Two small shafts in a robot's wrist each run in a pair of ball bearings. Something has to keep the outer rings of each pair apart.

- Bearings: 8 × 16 × 5 mm, in plain 16 mm bores.
- Distance between the facing sides of the outer rings: 7 mm on one shaft, 14 mm on the other.
- The inner rings, about 10.6 mm across, and the 8 mm shaft turn at up to 6,000 rpm and must not be touched.
- Axial force from the gears: about 40 N at most on the shaft with the 7 mm gap, 10 N of it from a mitre gear and 30 N from the strain wave gear that this shaft drives; about 10 N on the other, from its mitre gear alone.
- It has to slide in and out of the bore with the bearings.
- One robot has one short gap and one long one; 800 robots are built each year.

The long gap is twice the short one, so a single 7 mm ring serves both: one on the first shaft and two in a row on the other. That makes 2,400 alike a year, and no wrong length to fit.

The ring is 15.9 mm outside, so it slides in the 16 mm bore. Its own bore is 13 mm, which stays 1.2 mm clear of the turning inner rings and still presses on the outer ones. The edges have small 0.3 mm chamfers.

At 40 N the 1.45 mm wall is hardly loaded: its 66 mm² bear 0.6 N/mm². What counts is length and square faces, and turning from C45 bar gives both without further work.

The model, in CadQuery:

```python
"""Bearing spacer."""

import cadquery as cq

spacer = cq.Workplane("XY").circle(15.9 / 2).circle(13 / 2).extrude(7)

# a lead-in on every edge that stands out
spacer = spacer.faces("|Z").edges("%CIRCLE").chamfer(0.3)

result = spacer
```
